The strap takes a drag chain's pull into a harrow's tooth lattice. It lies flat on top of two cross bars. Positions are from the stud of the tooth that holds its rear end, as forward and left.

- Rear: a 1/2 in tooth stud, with a flange nut on top.
- Front bar: two 5.2 mm rivet holes at (315, 67) and (315, 83).
- Chain: hangs plumb at about (386, 89) when lifted. Its end link is a screw link of 8 mm wire, 17.5 mm wide inside, with an 11 mm opening. It must swing freely and never unhook.

The pull reaches 1.8 kN, at up to 45° above level if the boom rises with the teeth still in the ground. No permanent set at 1.5 times that. Soil and stones rub it constantly. Build rate: 1,600 a year.

An upward pull ahead of the rivets bends the strap, and the section through the two rivet holes is the weakest. In S355, 36 × 10 mm, 25.6 mm of width remains there, or 427 mm³. The 1.27 kN upward part acts 73 mm ahead, which gives 217 MPa, and about 234 with the direct and sideways pull. At 1.5 times that is 351 MPa, only just under the 355 MPa yield.

Ten millimetres is also as thick as the link's 11 mm opening sensibly allows. The front ends in a closed 14 mm eye, so nothing can unhook. The 11 mm rim round it measures 15 mm corner to corner and turns freely inside the 17.5 mm link.

Both ends are round. The outline, the eye and the 13.5 mm stud hole are laser cut. The rivet holes are drilled, being smaller than the plate's thickness.

The part in OpenSCAD (millimetres):

```openscad
// Draw strap.

$fn = 96;

IN = 25.4;
SIDES = [-1, 1];
STAKE_PITCH = 20 * IN;
SHACKLE_WIRE = 8;
SHACKLE_BOW = 21.3;
SHACKLE_L = 31;
SHACKLE_PIN = 9.5;
ROW = 315;
PITCH = 10 * IN;
SHIFT = 3 / 5 * PITCH;  // a diagonal's step to the side from row to row: the five rows cut a track every 2 in
TOOTH_HOLE = 13.5;
CHAIN_HOLES = [for (n = [0:1]) 140 + n * STAKE_PITCH];  // in a cross bar, from its first tooth
LIFT_ROW = 1;
FRONT_ROW = 4;
FRONT_X = -150;
STRAP_W = 36;  // it ends at a closed eye, plumb under its shackle
STRAP_T = 10;
EYE_D = 14;
STRAP_ROOTS = [[3, -1], [3, 1]];
RIVET_HOLE = 5.2;
RIVET_PITCH = 16;
CLAMP_BOLT = 87;
CHAIN_SPACER_D = 20;
CHAIN_SPACER_L = 11.1;
SHACKLE_REACH = SHACKLE_L + (SHACKLE_PIN - SHACKLE_BOW) / 2;  // from the centre of the bow to the pin
SHACKLE_SEAT = [
    (CHAIN_SPACER_D - SHACKLE_BOW) / 2 - CLAMP_BOLT, 0, (SHACKLE_WIRE - CHAIN_SPACER_L) / 2
];  // lies on the lower flange of the boom's clamp
DRAG_X = (SHACKLE_SEAT.x - SHACKLE_REACH) * cos(45) - SHACKLE_SEAT.z * sin(45);
RIM = (STRAP_W - EYE_D) / 2;

// Where a crossing lies; y from the middle between the section's two stakes.
function crossing(row, k) = [
    FRONT_X - (FRONT_ROW - row) * ROW,
    (row - LIFT_ROW) * SHIFT + k * PITCH - (CHAIN_HOLES[0] + CHAIN_HOLES[1]) / 2
];

STRAP_ROOT = crossing(STRAP_ROOTS[0][0], STRAP_ROOTS[0][1]) + [0, STAKE_PITCH / 2];  // y from its stake
STRAP_RUN = [DRAG_X - (RIM + EYE_D) / 2, 0] - STRAP_ROOT;  // to its eye
STRAP_LENGTH = norm(STRAP_RUN);
STRAP_ANGLE = atan2(STRAP_RUN.y, STRAP_RUN.x);
RIVETS = [
    for (side = SIDES) [
        ROW / cos(STRAP_ANGLE) + side * RIVET_PITCH / 2 * sin(STRAP_ANGLE),
        side * RIVET_PITCH / 2 * cos(STRAP_ANGLE)
    ]
];  // along the strap, and across it

linear_extrude(STRAP_T)
    difference() {
        hull()
            for (x = [0, STRAP_LENGTH])
                translate([x, 0])
                    circle(d = STRAP_W);
        circle(d = TOOTH_HOLE);
        translate([STRAP_LENGTH, 0])
            circle(d = EYE_D);
        for (p = RIVETS)
            translate(p)
                circle(d = RIVET_HOLE);
    }
```
